A gantry's runway stands on four posts and is lifted onto them by crane on site. Design the plate for the joint between post and beam. Two identical plates meet face to face, one permanently on the post, one under the beam.

From the post's axis:
- The post is 200 mm square with a 5 mm wall. The beam above is 200 mm wide and centred on it.
- A cross member 100 mm wide leaves the beam's inner side, centred on the post. Its underside is 50 mm above the beam's underside.
- The joint must come apart again, with tools reaching it from beside the beam.
- Load: 10 kN downward, and 1.2 kNm that rocks the beam along its length.
- Indoors, unheated, dusty.
- 96 a year.

The joint must open on site, so it is bolted outside the beam's width. Four 17.5 mm holes for M16 stand at 150 mm to each side of the axis and 65 mm along the beam. That puts their centres 50 mm from the post's faces. At 65 mm the bolt heads also lie just beside the 100 mm cross member instead of under it.

The rocking moment gives 1.2 kNm / 0.13 m / 2 = 4.6 kN a bolt. With 50 mm to the post's face, and about 110 mm of plate width working, a 15 mm plate sees 230,000 / 4,125 = 56 MPa. S235 is enough and welds well.

The outline is 400 x 220 mm, which leaves at least 45 mm from hole centre to edge. Laser cutting makes outline and holes in one step, and one symmetrical shape serves both sides. Corners have a 5 mm radius and the cut edges are broken by 0.5 mm for handling.

The model, in FreeCAD:

```python
"""Flange plate."""

import FreeCAD as App
import Part
from FreeCAD import Vector

DOWN = Vector(0, 0, -1)
CLEAR = {4: 4.5, 5: 5.5, 6: 6.6, 8: 9, 10: 11, 12: 13.5, 16: 17.5}
EDGE_BREAK = 0.5  # on cut edges that a hand meets


def grid(xs, ys, zs):
    return [Vector(x, y, z) for x in xs for y in ys for z in zs]


def pair(half, middle=0):
    return (middle - half, middle + half)


PLATE = 15
FLANGE_W = 400
FLANGE_D = 220
FLANGE_HOLES = grid(pair(150), pair(65), [PLATE])


def rods(d, way, points, length):
    """A cylinder from each point along way."""
    return [Part.makeCylinder(d / 2, length, point, way) for point in points]


def holes(shape, d, way, points, depth):
    return shape.cut(rods(d, way, points, depth))


def break_rim(sheet, t):
    """Breaks both edges of the cut rim of a sheet or plate of thickness t."""
    rim = [edge for edge in sheet.Edges if abs(edge.CenterOfMass.z - t / 2) > 0.01]
    return sheet.makeChamfer(EDGE_BREAK, rim)


def plate(xs, ys, t, corner):
    """A flat plate on z = 0."""
    box = Part.makeBox(xs[1] - xs[0], ys[1] - ys[0], t, Vector(xs[0], ys[0], 0))
    upright = [edge for edge in box.Edges if abs(edge.CenterOfMass.z - t / 2) < 0.01]
    return box.makeFillet(corner, upright)


flange = plate(pair(FLANGE_W / 2), pair(FLANGE_D / 2), PLATE, 5)
flange = break_rim(flange, PLATE)
flange = holes(flange, CLEAR[16], DOWN, FLANGE_HOLES, PLATE)

result = flange
Part.show(result)
```
